A small gearmotor drives a ball screw through a worm, and its bracket has to keep the two axes 16 mm apart. Datum: the front face of the frame's plate and the screw's axis; x forward, y port, z up.

The motor is 25 mm in diameter and 58 mm long, and weighs 0.12 kg. Its axis lies at x 13, z −16, and its mounting face at y −22, looking to port. It has a 7 mm pilot 2.5 mm high and two M3 threads, 8.5 mm fore and aft of its axis. The plate has M3 threads at (y, z) = (−23.5, 2) and (−32.5, 12), and 3 mm dowels at (−32.5, 2) and (−23.5, 12), which stand 11 mm out of it.

A gear cover begins at y −18.5; from z 18 up, its arm for the leads reaches over to y −31. Fixed parts begin at x 27.5. The worm pushes along its axis with 17 N; landing on deck adds 5 g. Thirty a year, used dry.

Accuracy matters more here than strength, so the bracket is one piece of 6061-T6, milled from both sides, with the holes that place it reamed.

The motor bolts to a 3 mm web between y = −22 and −19, just clear of the gear cover. A 7 mm reamed hole centres its pilot. Two countersunk M3 screws from the port side leave nothing standing out toward the cover.

Above the motor the web grows into a foot 11 mm thick and 18 mm wide, which lies on the frame's plate. The step between them passes the motor's case by 1 mm. Two screws and two dowels share the foot on opposite diagonals. The dowels, 13.5 mm apart, set the worm's distance, so the motor can come off and go back without setting it again.

The web ends at x = 26.5, 1 mm short of the fixed parts. Worm thrust and the motor's 6 N at 5 g are small for these sections.

CAD program (CadQuery, mm):

```python
"""Motor bracket.

The plate's front face lies at X = 432 here, and the screw's axis at Y = 0, Z = 42; the axes point as in the brief.
"""

import cadquery as cq

CLEARANCE = {2: 2.4, 2.5: 2.9, 3: 3.4, 4: 4.5, 5: 5.5, 6: 6.6}
SINK = 2.24  # ISO 10642 head across, in diameters

PITCH_TRAVEL = 120
BLOCK_X = (36, 52)
PLATE_T = 10
BATTERY_L = 226
HEAD_T = 14
BATTERY_X = BLOCK_X[1] + PITCH_TRAVEL / 2 + PLATE_T
CARRIAGE_X = BATTERY_X + BATTERY_L
HEAD_X = CARRIAGE_X + PLATE_T + PITCH_TRAVEL / 2
HEAD_FACE = HEAD_X + HEAD_T
SCREW_Z = 42
MODULE = 1
WHEEL_TEETH = 20
WORM_D = 12
WORM_X = HEAD_FACE + 13
WORM_Z = SCREW_Z - (WORM_D + MODULE * WHEEL_TEETH) / 2
MOTOR_D = 25
MOTOR_SCREWS = 8.5
MOTOR_PILOT = 7
MOTOR_WEB = 3
MOTOR_Y = -22
BRACKET_Y, BRACKET_FOOT, BRACKET_SCREWS = (-37, MOTOR_Y + MOTOR_WEB), 11, [(-23.5, 44), (-32.5, 54)]
BRACKET_DOWELS, DOWEL = [(-32.5, 44), (-23.5, 54)], (3, 20)  # they set the worm's centre distance
BRACKET_STEP = WORM_Z + MOTOR_D / 2 + 1

front, foot = 2 * WORM_X - HEAD_FACE + 0.5, HEAD_FACE + BRACKET_FOOT

part = (
    cq.Workplane("XZ", origin=(0, BRACKET_Y[1], 0))
    .polyline([
        (HEAD_FACE, WORM_Z - 11), (front, WORM_Z - 11), (front, WORM_Z + 9),
        (foot, WORM_Z + 9), (foot, 59), (HEAD_FACE, 59),
    ])
    .close()
    .extrude(BRACKET_Y[1] - BRACKET_Y[0])
    .edges("|Y")
    .edges(cq.selectors.BoxSelector(
        (foot - 1, BRACKET_Y[0], WORM_Z - 12), (front + 1, BRACKET_Y[1], WORM_Z + 10)
    ))
    .fillet(3.5)
)

step = cq.Workplane(origin=(WORM_X, MOTOR_Y - 20, BRACKET_STEP - 40)).box(
    40, 20, 40, centered=(True, False, False)
)
part = part.cut(step)

# Motor screws and pilot, from the web's outer face (local x is Z, local y is X)
web_face = cq.Workplane("ZX", origin=(0, BRACKET_Y[1], 0))
part = (
    part.copyWorkplane(web_face)
    .pushPoints([(WORM_Z, WORM_X + side * MOTOR_SCREWS) for side in (1, -1)])
    .cskHole(CLEARANCE[3], SINK * 3, 90)
    .copyWorkplane(web_face)
    .pushPoints([(WORM_Z, WORM_X)])
    .hole(MOTOR_PILOT)
)

# Screws and dowels through the foot
foot_face = cq.Workplane("YZ", origin=(foot, 0, 0))
part = (
    part.copyWorkplane(foot_face)
    .pushPoints(BRACKET_SCREWS)
    .hole(CLEARANCE[3])
    .copyWorkplane(foot_face)
    .pushPoints(BRACKET_DOWELS)
    .hole(DOWEL[0] + 0.01)
)

result = part
```
